A rack chiller needs a lid that service staff can lift off once the unit is out of its rack. The side panels' outer faces are 432.6 apart, the rear panel's outer face is y 0 and the front panel's face y 547; the front panel's top flange ends at z 308.8, and nothing may rise above z 310.5, because the next unit in the rack sits there. M4 threads wait at z 302.5: at x −190, 122 and 190 in the rear panel, and at y 35, 272 and 509 in each side. It carries no load but its own weight, stays indoors and is seen from outside. Overall width must stay under 445. We build 1,500 a year.

Only 1.7 mm lies between the front panel's flange and the height limit, so the top has to be a single thin sheet with no screw heads on it. I use 1.21 mm steel DC01, and move all nine screws to skirts that hang outside the side and rear panels.

The skirts are 14 deep. That puts the 4.5 holes 2.5 clear of the bend and leaves 4.3 of metal below them. The skirts also stiffen three edges of a sheet 436 wide.

The front has no skirt: the sheet lies on the front panel's flange and ends 0.5 short of its face, so nothing hangs in front of the controls. Flush with that face, the lid would have no play between the rear panel and the backs of the rack ears.

The outline is punched, the three skirts are folded up on standard tools, and the cover is powder-coated. The folds stop short of each other at the rear corners, so these need no welding.

The lid is 436 wide so that it lifts on and off freely. At 435 its side skirts would stand 432.58 apart inside, just the distance over the side panels, and some 0.07 of powder on each skirt would take away another 0.14. The extra 1 leaves 0.5 a side before coating and 0.4 after it; with screw heads 3.1 high on both sides the width comes to 442.2, still under 445.

The part in CadQuery (millimetres):

```python
"""Top cover."""

import cadquery as cq

WIDTH, DEPTH, HEIGHT = 436, 546.5, 310  # with 0.5 of play at each side panel and behind the rack ears
T = 1.21
BEND = 1.5
K = BEND + T
X_SIDE = WIDTH / 2 - T
Z_TOP = HEIGHT - T
SKIRT = 14
CLEAR_M4 = 4.5
Z_COVER_SCREWS = 302.5

COVER_REAR = [(x, Z_COVER_SCREWS) for x in (-190, 122, 190)]
COVER_SIDE = [(y, Z_COVER_SCREWS) for y in (35, 272, 509)]

x = WIDTH / 2 - K
z_bend = HEIGHT - K
z_skirt = HEIGHT - SKIRT

# Top sheet with its two side skirts
sides = (
    cq.Workplane("XZ", origin=(0, BEND, 0))
    .moveTo(-WIDTH / 2, z_skirt)
    .lineTo(-WIDTH / 2, z_bend)
    .tangentArcPoint((-x, HEIGHT), relative=False)
    .lineTo(x, HEIGHT)
    .tangentArcPoint((WIDTH / 2, z_bend), relative=False)
    .lineTo(WIDTH / 2, z_skirt)
    .lineTo(X_SIDE, z_skirt)
    .lineTo(X_SIDE, z_bend)
    .tangentArcPoint((x, Z_TOP), relative=False)
    .lineTo(-x, Z_TOP)
    .tangentArcPoint((-X_SIDE, z_bend), relative=False)
    .lineTo(-X_SIDE, z_skirt)
    .close()
    .extrude(-(DEPTH - BEND))
)

# Top sheet with its rear skirt
rear = (
    cq.Workplane("YZ", origin=(-x, 0, 0))
    .moveTo(-T, z_skirt)
    .lineTo(-T, z_bend)
    .tangentArcPoint((BEND, HEIGHT), relative=False)
    .lineTo(DEPTH, HEIGHT)
    .lineTo(DEPTH, Z_TOP)
    .lineTo(BEND, Z_TOP)
    .tangentArcPoint((0, z_bend), relative=False)
    .lineTo(0, z_skirt)
    .close()
    .extrude(2 * x)
)

# Cover screw holes
rear_holes = (
    cq.Workplane("XZ", origin=(0, -T, 0))
    .pushPoints(COVER_REAR)
    .circle(CLEAR_M4 / 2)
    .extrude(7, both=True)
)
side_holes = (
    cq.Workplane("YZ")
    .pushPoints(COVER_SIDE)
    .circle(CLEAR_M4 / 2)
    .extrude(WIDTH, both=True)
)

result = sides.union(rear).cut(rear_holes).cut(side_holes)
```
